Technicians release a server power supply by pushing this cap sideways with a thumb, at up to 20 N. It goes onto a steel tongue 0.8 mm thick and 8 mm high, which widens to 16 mm at 15.5 mm from its free end; the tongue has barbs 0.15 mm proud on both edges, and a rib 1.2 mm proud on the thumb's side, centred 7.75 mm from the end. On the other side, the centre of a mains inlet lies 12.7 mm from the tongue's middle plane, and a thick plug going in must be able to push the cap aside. Warm air at up to 60 °C blows past, the cap must be flame-rated V0, and 200,000 are needed a year.

Pressing the cap on should be the whole assembly, so it has one plain pocket, 2 mm wide for tongue and rib together and 7.92 mm high, which the 8 mm tongue fills tightly while its barbs bite in. The cap is moulded in PC-ABS V0, parted at half its height, with a side core for the pocket and 1 degree of draft.

It is 19 mm long and 12.5 mm high. On the plug's side it is only 1.7 mm deep from the tongue's middle, so plugs up to 22 mm wide pass without touching it. For thicker ones the nose is cut back 1.5 mm over 3 mm, and the plug slides the cap aside. On the thumb's side a pad rises to 4.3 mm from a lower step at the back, which gives the thumb an edge to feel. Corners are rounded by 1 mm.

The model, in FreeCAD:

```python
"""Thumb cap. About the tongue's middle plane."""

import math

import FreeCAD as App
import Part
from FreeCAD import Vector

LEAF_T = 0.8
TONGUE_H = 8
TONGUE_END = -25
RIB = (9, 1.2, 1.2)
CAP_X0, CAP_X1, CAP_H, CAP_IN, CAP_OUT, CAP_PAD = -28.5, -9.5, 12.5, 1.7, 3.2, 4.3
CAP_LEAD = (3, 1.5)                                         # a thick plug pushes the cap aside

UP = Vector(0, 0, 1)


def cap_pocket():
    x0, y0, z0 = TONGUE_END - 0.3, -LEAF_T / 2, 0.04 - TONGUE_H / 2
    # runs 1 mm out of the open end
    return Part.makeBox(CAP_X1 + 1 - x0, LEAF_T + RIB[2], TONGUE_H - 0.08, Vector(x0, y0, z0))


def tapered_prism(corners, radius, height, taper):
    """Prism on a counterclockwise outline with rounded corners, its walls leaning inwards by taper degrees."""
    inset = height * math.tan(math.radians(taper))
    walls = []
    slants = []
    for i, corner in enumerate(corners):
        u = (corner - corners[i - 1]).normalize()
        v = (corners[(i + 1) % len(corners)] - corner).normalize()
        turn = u.getAngle(v)
        axis = u.cross(v).normalize()
        setback = radius * math.tan(turn / 2)
        start = corner - u * setback
        end = corner + v * setback
        start_top = start + UP.cross(u) * inset + UP * height
        end_top = end + UP.cross(v) * inset + UP * height
        centre = start + axis.cross(u) * radius
        walls.append(Part.makeLine(start, start_top).revolve(centre, axis, math.degrees(turn)))
        slants.append((start, start_top, end, end_top))

    for i, (start, start_top, _, _) in enumerate(slants):
        _, _, end, end_top = slants[i - 1]
        walls.append(Part.Face(Part.makePolygon([end, start, start_top, end_top, end])))

    ends = []
    for z in (0, height):
        rim = [e for w in walls for e in w.Edges if all(abs(p.Z - z) < 1e-6 for p in e.Vertexes)]
        ends.append(Part.Face(Part.Wire(Part.sortEdges(rim)[0])))

    return Part.Solid(Part.Shell(walls + ends))


plan = [
    Vector(x, y, 0)
    for x, y in [
        (CAP_X0, CAP_LEAD[1] - CAP_IN), (CAP_X0 + CAP_LEAD[0], -CAP_IN), (CAP_X1, -CAP_IN), (CAP_X1, CAP_OUT), (CAP_X1 - 6.5, CAP_OUT),
        (CAP_X1 - 8.5, CAP_PAD), (CAP_X0 + 2, CAP_PAD - 0.7), (CAP_X0, 2),
    ]
]

half = tapered_prism(plan, 1, CAP_H / 2, 1)
top = max(half.Faces, key=lambda f: f.CenterOfMass.z)
half = half.makeFillet(0.6, top.Edges)

cap = half.fuse(half.mirror(Vector(0, 0, 0), UP)).cut(cap_pocket())

result = cap
Part.show(result)
```
